This is the upper half of a small robot's head shell. It covers the camera and carries two tinted windows. Distances are from the head's tilt axis, which lies in the seam plane.

- Lower shell: meets it at the seam on an egg-shaped outline 60 mm wide, from 38 mm in front to 43 mm behind. It offers three screw seats 2 mm above the seam: 22 mm to the right and 2 behind, and 19 mm to each side and 27.5 behind.
- Main window: glued in, with a tapering edge that follows a cone. 5 mm above the seam the cone runs from 35.5 mm in front (35 wide) to 8 behind (17 wide); at 40 mm, which is above the dome, from 55 in front (68 wide) to 20 behind (36 wide). The window is 0.1 mm smaller all round, for the glue.
- Mouth window: fills a notch of 20 x 3 mm at the front of the seam, with the same gap for glue.
- Inside: the lens tip is 26.7 mm in front and 13 up; the camera's frame reaches 19.5 mm up.
- Indoors, with knocks from falls. 2,000 a year.

The shell has to close over the camera, seat two windows and come off by three screws from below. It is moulded in ABS, which takes knocks, with a wall of 1.5 mm.

With the main window in place it forms an egg-shaped dome 32.8 mm high, which clears the camera's frame. The main window takes up the brow and the top of the dome. Because its edge widens upward, the seat opens in the same direction as the mould and needs no slide. The mouth notch is open at the seam for the same reason.

Three bosses hang from the dome down to the lower shell's seats. They are about 4.3 mm across at the end, with a pilot for 2.2 mm tapping screws that flares to 2.4 mm at the mouth, and is 1.8 mm wide just behind it and 1.7 mm near the screw's end. Their cores run on up towards the wall, so that no thick plug of plastic is left there. The ring round each core is still 1.5 to 1.7 mm thick where it joins the wall, against the usual 0.9 mm (60% of the wall), so a faint sink mark may show outside; a fine texture in the mould hides it.

The model, in CadQuery:

```python
"""Crown."""

import math
import cadquery as cq

WALL = 1.5
SMALL_PILOT = 1.7
DRAFT = math.tan(math.radians(1))
CROWN_ROWS = [(0, -38, 43, 30), (8, -36.5, 40.5, 29), (16, -33, 36, 26.5), (23, -27.5, 30, 22.5), (28, -20.5, 22.5, 17), (31.3, -12, 13.5, 10), (32.8, -3.5, 4.5, 3)]
VISOR_SEAT = {5: [(17.5, -35.5, 13.5), (8.5, 8, 4)], 40: [(34, -55, 26), (18, 20, 9)]}  # half outlines of the cone that the visor sits in, by height
MOUTH_W = 20
MOUTH_H = 3
WELL_SEAT = 2
HEAD_SCREWS = [(-22, 2), (-19, 27.5), (19, 27.5)]


def outline(corners, z):
    """A level wire with straight sides and rounded corners (x, y, radius)."""
    arcs = []
    for k, (x, y, radius) in enumerate(corners):
        here = cq.Vector(x, y)
        a, b = ((cq.Vector(*corners[i % len(corners)][:2]) - here).normalized() for i in (k - 1, k + 1))
        half = a.getAngle(b) / 2
        reach = radius / math.tan(half)
        arcs.append((here + a * reach, here + (a + b).normalized() * (radius * (1 / math.sin(half) - 1)), here + b * reach))
    wire = cq.Workplane("XY", origin=(0, 0, z)).moveTo(arcs[0][0].x, arcs[0][0].y)
    for k, (start, middle, end) in enumerate(arcs):
        if k:
            wire = wire.lineTo(start.x, start.y)
        wire = wire.threePointArc((middle.x, middle.y), (end.x, end.y))
    return wire.close().val()


def both_sides(half):
    return half + [(-x, y, radius) for x, y, radius in reversed(half)]


def posts(spots, d, z0, z1, slope=DRAFT):
    """Drafted round posts, d across at z0 and widening up to z1."""
    cones = [cq.Solid.makeCone(d / 2, d / 2 + (z1 - z0) * slope, z1 - z0, cq.Vector(x, y, z0), cq.Vector(0, 0, 1)) for x, y in spots]
    return cq.Workplane(obj=cq.Compound.makeCompound(cones))


def add_bosses(body, spots, seat, form, pilot):
    """Screw bosses that hang from a shell's inside down to z = seat, cored up to the wall."""
    bosses = posts(spots, pilot + 2.6, seat, seat + 45, 0.7 * DRAFT).intersect(form(WALL / 2))
    pins = posts(spots, pilot + 0.1, seat, seat + 11 * pilot, -0.7 * DRAFT).intersect(form(WALL))
    return body.union(bosses).cut(pins).cut(posts(spots, pilot + 0.7, seat, seat + 0.4, -1))


def egg(z, front, rear, half):
    """A level section of the head: narrow at the face, full behind."""
    shape = [(0, 0), (0.46, 0.06), (0.82, 0.25), (1, 0.58), (0.9, 0.81), (0.53, 0.955), (0, 1)]
    points = shape + [(-a, b) for a, b in shape[-2:0:-1]]
    points = points[6:] + points[:6]
    spline = cq.Edge.makeSpline(
        [cq.Vector(a * half, front + b * (rear - front), z) for a, b in points],
        periodic=True,
        parameters=[0, 16, 32, 51, 78, 97, 112, 127, 146, 173, 192, 208, 224],
    )
    return cq.Wire.assembleEdges([spline])


def head_form(rows, inset):
    sections = []
    for k, (z, front, rear, half) in enumerate(rows):
        a, b = rows[max(k - 1, 0)], rows[min(k + 1, len(rows) - 1)]
        lean = math.atan2(a[3] - b[3], b[0] - a[0])
        step = 1.1 * inset * math.cos(lean)
        sections.append(egg(z - inset * math.sin(lean), front + step, rear - step, half - step))
    return cq.Workplane(obj=cq.Solid.makeLoft(sections))


def crown_form(inset):
    return head_form(CROWN_ROWS, inset)


def visor_seat():
    return cq.Workplane(obj=cq.Solid.makeLoft([outline(both_sides(half), z) for z, half in VISOR_SEAT.items()], True))


def mouth_notch():
    half = MOUTH_W / 2
    return (
        cq.Workplane("XZ", origin=(0, -28, 0))
        .polyline([(-half - 0.3, -1), (half + 0.3, -1), (half, MOUTH_H), (-half, MOUTH_H)])
        .close()
        .extrude(20)
        .edges("|Y and >Z")
        .fillet(1.5)
    )


part = crown_form(0).cut(crown_form(WALL)).cut(visor_seat()).cut(mouth_notch())
result = add_bosses(part, HEAD_SCREWS, WELL_SEAT, crown_form, SMALL_PILOT)
```
